At the tip of each drone arm, a carbon tube, 40 mm outside and 36 mm inside, with an inner ply of glass, must carry a motor plate; 300 joints are made a year. Count x from the motor's upright axis, the hub lying toward −x, and z from the tube's axis. The tube ends at x = −72 and has a hole for a 3 mm dowel on top and an M3 screw below, both at x = −80. The flat, 5 mm thick motor plate begins at x = −69.5, rests at z = 10 and takes M3 screws at x = −63 and −51, y = ±11. A speed controller hangs under the plate from x = −31 outward. Its leads come out of the tube through a 33.4 mm rubber grommet, 6 mm thick, which must be gripped at x = −104. The motor lifts 72 N and twists with 2.6 N m, outdoors.

A round end in the tube and a flat seat for the plate suggest a turned 6061 plug, milled to a half round outside the tube.

The spigot is 35.85 mm across and 35 mm long. It leaves a thin, even gap for adhesive over about 39 cm². The dowel clocks it while the bond cures. A 2 mm collar stops against the tube's end. Bare aluminium corrodes against carbon outdoors, so the plug is anodised and the tube's glass ply lies between them; adhesive must also cover the tube's cut end, under the collar.

The inner bore is 33 mm, so it squeezes the grommet. Around x = −80 it narrows to 29 mm, which leaves 3.4 mm of wall for the M3 thread.

Outside, only the part between z = 0 and 10 remains, up to x = −46. The plate lies on top, and the leads run out underneath along a 16 mm channel. Sharp edges on this hole and channel could chafe the leads, which vibrate in flight, so they are rounded by 0.5 mm. The lower corners at both ends of the channel are rounded by 1 mm, so that the smaller rounding follows them without a break. At the first screws the lift gives 72 N × 63 mm = 4.5 N m. Counting only 12 mm of solid width beside the holes, 12 × 10² / 6 = 200 mm³, that is 23 MPa.

The part in FreeCAD (millimetres):

```python
"""Tube plug."""

import FreeCAD as App
import Part
from FreeCAD import Vector

CABLE_BORE = 33
TUBE_D = 40
TUBE_END = -72
SPIGOT_D = 35.85
PLUG_SPIGOT = 35
PLUG_SCREW = -80
SCREW_BORE = 29
SCREW_LAND = 4
DOWEL_D = 3
PLUG_END, PLUG_FLAT, PLUG_BORE, PLUG_COLLAR = -46, 10, 16, 2
LEAD_ROUND, CORNER_ROUND = 0.5, 1  # keep the hole and channel from chafing the leads
PLUG_SCREWS = [(x, y) for x in (-63, -51) for y in (-11, 11)]
Z = Vector(0, 0, 1)


def boss(d, at, way, length):
    """A cylinder that starts at a point."""
    return Part.makeCylinder(d / 2, length, Vector(*at), way)


def block(xs, ys, zs):
    """A box between two values of each coordinate."""
    return Part.makeBox(xs[1] - xs[0], ys[1] - ys[0], zs[1] - zs[0], Vector(xs[0], ys[0], zs[0]))


def span(width, middle=0):
    return middle - width / 2, middle + width / 2


def turned(profile):
    """Revolves a half section of (diameter, place along the axis)."""
    points = [Vector(h, 0, d / 2) for d, h in profile]
    face = Part.Face(Part.makePolygon(points + points[:1]))
    return face.revolve(Vector(0, 0, 0), Vector(1, 0, 0), 360)


start = TUBE_END - PLUG_SPIGOT
plug = turned([(CABLE_BORE + 1, start), (SPIGOT_D - 1, start), (SPIGOT_D, start + 0.5), (SPIGOT_D, TUBE_END), (TUBE_D - 0.5, TUBE_END), (TUBE_D - 0.5, PLUG_END),
               (PLUG_BORE, PLUG_END), (PLUG_BORE, TUBE_END - 2), (SCREW_BORE, TUBE_END - 2), (SCREW_BORE, PLUG_SCREW - SCREW_LAND),
               (CABLE_BORE, PLUG_SCREW - SCREW_LAND - 2), (CABLE_BORE, start + 0.5)])
plug = plug.cut(block((TUBE_END + PLUG_COLLAR, PLUG_END), span(TUBE_D), (PLUG_FLAT, TUBE_D)))
plug = plug.cut(block((TUBE_END + PLUG_COLLAR, PLUG_END), span(TUBE_D), (-TUBE_D, 0))).removeSplitter()

# The lower corners come first, so that the edge along the leads is smooth and is rounded as a whole
corners = [e for e in plug.Edges
           if isinstance(e.Curve, Part.Line) and abs(e.Curve.Direction.y) > 0.99 and abs(e.CenterOfMass.z) < 0.01]
plug = plug.makeFillet(CORNER_ROUND, corners)
leads = [e for e in plug.Edges
         if isinstance(e.Curve, Part.Circle) and abs(e.Curve.Radius - PLUG_BORE / 2) < 0.01]
plug = plug.makeFillet(LEAD_ROUND, leads)

for x, y in PLUG_SCREWS:
    plug = plug.cut(boss(3, (x, y, 0), Z, PLUG_FLAT))
plug = plug.cut(boss(3, (PLUG_SCREW, 0, 0), -Z, TUBE_D))
plug = plug.cut(boss(DOWEL_D + 0.1, (PLUG_SCREW, 0, 0), Z, TUBE_D))

result = plug.removeSplitter()
Part.show(result)
```
